A lift motor on a spraying drone cools itself: air comes up through its bell and has to be flung out at the rim. Please design the spinning cover that does this, for 4,000 motors a year.

Heights are from the bell's flat top, which is 98 mm across. A hub 34 mm across rises from its middle. Eight 16 mm air holes lie on a 29 mm radius. Four M3 threads, 3 mm deep, lie on a 40 mm radius at 45° to the propeller's line. The propeller's hub passes over at z = 6.5, 32 mm wide and 96 mm long.

The air enters the motor through windows of about 800 mm² in all. Top speed is 4,200 rpm, the same way or the other depending on the arm. Spray and dust are about, and the motor runs warm.

The gap under the propeller is only 6.5 mm, so the cover is a flat ring on short vanes. It is moulded in PA6-GF30, which is light and stands the warmth. The vanes lie in the core, and the parting runs along the ring's underside.

The ring is 2 mm thick, with its top at z = 5.5, 1 mm below the propeller's hub. It is 100 mm across, and its 36 mm eye clears the bell's hub.

Sixteen vanes, 2 mm thick, fill the 3.5 mm between ring and bell from radius 36 to the rim. They are straight and radial, so they pump in either direction. The passage is narrowest at the screw posts, about 190 x 3.5 = 670 mm². That is less than the 800 mm² of the inlet, but there is hardly room for taller vanes.

Four posts stand on the bell midway between vanes, and M3 screws go down through them. Their heads lie outside the propeller hub's width.

The model, in build123d:

```python
"""Fan cover. The bell's flat top, from which the brief measures heights, is at z = 63 here."""

import math
from build123d import *

CLEAR = {3: 3.4, 4: 4.5, 5: 5.5, 6: 6.6}
MOTOR_D, MOTOR_TOP = 100, 68.5
YOKE_D = 98
BELL_TOP = 63
FAN_SCREW_R, FAN_VANES, FAN_T, FAN_SEAT = 40, 16, 2, 68
UP = (0, 0, 1)


def sin(angle):
    return math.sin(math.radians(angle))


def cos(angle):
    return math.cos(math.radians(angle))


def tan(angle):
    return math.tan(math.radians(angle))


def polar(r, angle, centre=(0, 0)):
    return (centre[0] + r * cos(angle), centre[1] + r * sin(angle))


def ring_of(r, count, start=0):
    return [polar(r, start + 360 * k / count) for k in range(count)]


def inset(outline, by):
    """An anticlockwise outline with every side moved inward."""
    moved = []
    for a, b, c in zip(outline[-1:] + outline[:-1], outline, outline[1:] + outline[:1]):
        m, n = (Vector(p[1] - q[1], q[0] - p[0]).normalized() for p, q in ((a, b), (b, c)))
        corner = Vector(b) + (m + n) * (by / (1 + m.dot(n)))
        moved.append((corner.X, corner.Y))
    return moved


def shape(outline):
    """A face from corners (x, y) or (x, y, radius)."""
    area = sum(a[0] * b[1] - a[1] * b[0] for a, b in zip(outline, outline[1:] + outline[:1]))
    with BuildSketch() as sketch:
        Polygon(*(p[:2] for p in (outline if area > 0 else outline[::-1])), align=None)
        for p in outline:
            if len(p) > 2:
                fillet(sketch.vertices().sort_by_distance((*p[:2], 0))[0], p[2])
    return sketch.sketch.face()


def spun(profile, at=(0, 0, 0), along=UP, mode=Mode.ADD):
    """Revolves a profile of corners (r, z) about an axis."""
    revolve(Plane(at, z_dir=along).location * (Plane.XZ * shape(profile)), Axis(at, along), mode=mode)


def post(at, d, z, draft=0, mode=Mode.ADD):
    """An upright round, d across at z[0], that narrows by its draft toward z[1]."""
    spun([(0, z[0]), (d / 2, z[0]), (d / 2 - abs(z[1] - z[0]) * tan(draft), z[1]), (0, z[1])], (*at, 0), mode=mode)


def lofted(rows, mode=Mode.ADD):
    """A faceted body through level outlines (z, corners)."""
    loft([Plane.XY.offset(z) * shape(outline) for z, outline in rows], ruled=True, mode=mode)


def drafted(outline, z, draft, mode=Mode.ADD):
    """An anticlockwise outline at z[0] that narrows by its draft toward z[1]."""
    lofted([(z[0], outline), (z[1], inset(outline, abs(z[1] - z[0]) * tan(draft)))], mode)


def oblong(x, y, *radius):
    return [(x[0], y[0], *radius), (x[1], y[0], *radius), (x[1], y[1], *radius), (x[0], y[1], *radius)]


FAN_SCREWS = ring_of(FAN_SCREW_R, 4, 45)
FAN_EYE_R = 18

under = MOTOR_TOP - FAN_T
with BuildPart() as vane:
    drafted(oblong((36, YOKE_D / 2 - 0.3), (-1, 1)), (under + 0.5, BELL_TOP), 1)
with BuildPart() as cover:
    spun([(FAN_EYE_R, under), (MOTOR_D / 2, under), (MOTOR_D / 2, MOTOR_TOP - 0.6), (44, MOTOR_TOP), (FAN_EYE_R, MOTOR_TOP)])
    with PolarLocations(0, FAN_VANES, 180 / FAN_VANES):
        add(vane.part)
    for at in FAN_SCREWS:
        post(at, 7, (under, BELL_TOP), 1)
        post(at, 6.2, (FAN_SEAT, MOTOR_TOP), -5, Mode.SUBTRACT)
        post(at, CLEAR[3], (MOTOR_TOP, BELL_TOP), mode=Mode.SUBTRACT)

result = cover.part
```
